The camera makes the front of this underwater vehicle heavy, and a buoyancy block above it has to lift at least 15 N in sea water, centred 140 mm or more ahead of the vehicle's middle, at depths to 300 m. It hangs under a flat roof from two M5 screws at x ±75, 145 mm ahead of the middle, each reaching 8.8 mm below the roof. A rail closes the front: its rear face lies 220 mm ahead for 68 mm each side of the centreline, then sweeps back at 33°; a clamp stands 105 mm ahead of the middle, leads run beyond x ±150, and housings leave 86 mm of height. We build 40 a year.

What matters here is lift as far forward as the rail allows, so the plan follows the rail. The front edge is straight for about 140 mm, then both sides sweep back at 33° with 3 mm of gap. The block is 280 mm wide and ends 107 mm ahead of the vehicle's middle, 2 mm short of the clamp.

At 84 mm thick it holds about 2.27 L. In closed-cell PVC foam of 0.25 g/cm³, chosen to stand 300 m, that lifts 2.27 x 0.775 = 1.76 kg, or 17 N. The plan's centroid lies 156 mm ahead of the middle. A rectangle behind the swept rail would lose the forward part, which trims best.

A router cuts it from slab, with 10 mm corner radii. Two holes, 9.1 mm across and 10 mm deep, take bonded M5 bushes.

The model, in build123d:

```python
"""Front foam. Reaches forward to the fairing's rail, and so carries the camera.

The origin lies midway between the two screws, on the roof's underside, 145 mm ahead of the vehicle's middle; forward is -y, and the block hangs down from z = 0.
"""

import math
from build123d import *

HALF_LENGTH = 320
FRONT = -HALF_LENGTH
FAIRING_Y = FRONT + 72
FAIRING_T = 3
CREASE_X, SWEEP = 76, 33
RAIL_W = 25
FOAM_T, FOAM_R, FOAM_INSERT = 84, 10, (9.1, 10)  # thickness, corner radius, and diameter and depth of a bush's hole
FRONT_FOAM_X, FRONT_FOAM_Y, FRONT_FOAM_BACK, FRONT_FOAM_PITCH = (140, 70), -145, 38, 150
DOWN = (Align.CENTER, Align.CENTER, Align.MAX)


def tan(degrees):
    return math.tan(math.radians(degrees))


def polar(radius, degrees):
    return radius * math.cos(math.radians(degrees)), radius * math.sin(math.radians(degrees))


def outline(points, radii=0):
    """A polygon with one corner radius, or one for each corner."""
    with BuildSketch() as sketch:
        Polygon(*points, align=None)
        for point, radius in zip(points, radii if isinstance(radii, list) else [radii] * len(points)):
            if radius:
                fillet(sketch.vertices().sort_by_distance((*point, 0))[0], radius)
    return sketch.sketch if sketch.face().normal_at().Z > 0 else Sketch([-sketch.face()])


def bore(diameter, depth):
    Cylinder(diameter / 2, depth, align=DOWN, mode=Mode.SUBTRACT)


def behind_fairing(x, depth):
    """The point at x that lies depth behind the fairing's outer face."""
    return x, max(FAIRING_Y + depth, FAIRING_Y + (abs(x) - CREASE_X) * tan(SWEEP) + depth / polar(1, SWEEP)[0])


def make_foam(plan, pitch, thickness=FOAM_T):  # closed-cell PVC foam of 0.25 g/cm3 for 300 m
    with BuildPart() as foam:
        extrude(plan, -thickness)
        with Locations((pitch / 2, 0), (-pitch / 2, 0)):
            bore(*FOAM_INSERT)
    return foam.part


right = [(FRONT_FOAM_X[0], FRONT_FOAM_BACK)] + [(x, behind_fairing(x, FAIRING_T + RAIL_W + 3)[1] - FRONT_FOAM_Y) for x in FRONT_FOAM_X]

result = make_foam(outline(right + [(-x, y) for x, y in right[::-1]], FOAM_R), FRONT_FOAM_PITCH)
```
